Two jobs meet in this ring at the neck of a swivelling pipette head. Fingers turn it to screw the head on and off, and the tip ejector pushes on it, at any angle.

Heights are from the shoulder of the neck it stands on. Above the shoulder the neck has a spigot, 21.8 mm in diameter and 5 mm high, with a 21 mm groove centred at 2.5 mm. The ring must stay on it and turn freely. Inside is the nut to be turned: 19.4 mm across, from −1 to 11 mm, with eight lengthwise grooves 2.6 mm wide and cut to 9.05 mm radius. When ejecting, ring and neck slide 6.5 mm down along the nut.

The ejector's toe waits at 10.5 mm height and needs 1 mm free. It is 5.1 mm wide, covers everything beyond 10.2 mm radius, and brings up to 50 N. The handle's mouth begins at 7 mm, with 11.7 mm inside radius.

It goes through the autoclave at 121 °C. 20,000 a year.

A full ring gives the ejector the same face at every angle, so the top is flat and round. It lies at 9.5 mm, 1 mm under the toe, and reaches 11.1 mm radius. The toe covers about 0.8 x 5.1 mm of it, and 50 / 4.1 = 12 MPa is within what PP bears.

The lower 6.4 mm is 23.9 mm across, for the fingers. Above that the ring steps in to 22.9 mm, because it enters the handle's mouth, and 0.25 mm remains there.

Eight inner splines, 2.3 mm wide, slide in the nut's grooves with 0.15 mm a side. They turn the nut but let the ring travel down with the neck. Below them the bore is 22 mm, 0.1 mm clear of the spigot all round.

A bead of 21.2 mm snaps into the spigot's groove and hooks 0.3 mm behind its edge. PP stretches enough for this: coming off the mould's core, the bead opens by (22.08 − 21.2) / 21.2 = 4%. PP also stands the steam.

The part in CadQuery (millimetres):

```python
"""Collar. Turns on the shroud's neck and slides in the union nut's splines: fingers screw the head on and off by it."""

from math import radians, tan
import cadquery as cq

DRAFT = 0.6
splines, spline_start, spline_root, spline_w = 8, 22.5, 9.05, 2.6
collar_d = 23.9
collar_show = 6.4
collar_h, collar_top_d, collar_bore, spigot_d, spigot_h, bead = 9.5, 22.9, 19.8, 21.8, 5, 0.3


def lean(height):
    """What the draft adds to a diameter over this height."""
    return 2 * height * tan(radians(DRAFT))


def revolved(*corners):
    """Revolves an outline of (diameter, height) corners about Z."""
    outline = cq.Workplane("XZ").polyline([(d / 2, z) for d, z in corners]).close()
    return outline.revolve(360, (0, 0, 0), (0, 1, 0))


ridge, step, slip = spigot_h / 2, spigot_h + 0.2, spigot_d + 0.2
collar = revolved(
    (slip + 0.2, 0), (collar_d, 0), (collar_d - lean(collar_show), collar_show), (collar_top_d, collar_show),
    (collar_top_d - 0.12, collar_h - 1), (collar_top_d - 0.7, collar_h),
    (collar_bore, collar_h), (collar_bore + 0.16, step), (slip, step), (slip + 0.08, ridge + 0.8),
    (spigot_d - 2 * bead, ridge + 0.5), (spigot_d - 2 * bead, ridge), (slip + 0.12, ridge - 0.9),
)
ribs = (
    cq.Workplane("XY", origin=(0, 0, collar_h))
    .polarArray(spline_root + 0.75, spline_start, 360, splines)
    .rect(1.3, spline_w - 0.3)
    .extrude(step - collar_h, taper=DRAFT)
)

result = collar.union(ribs)
```
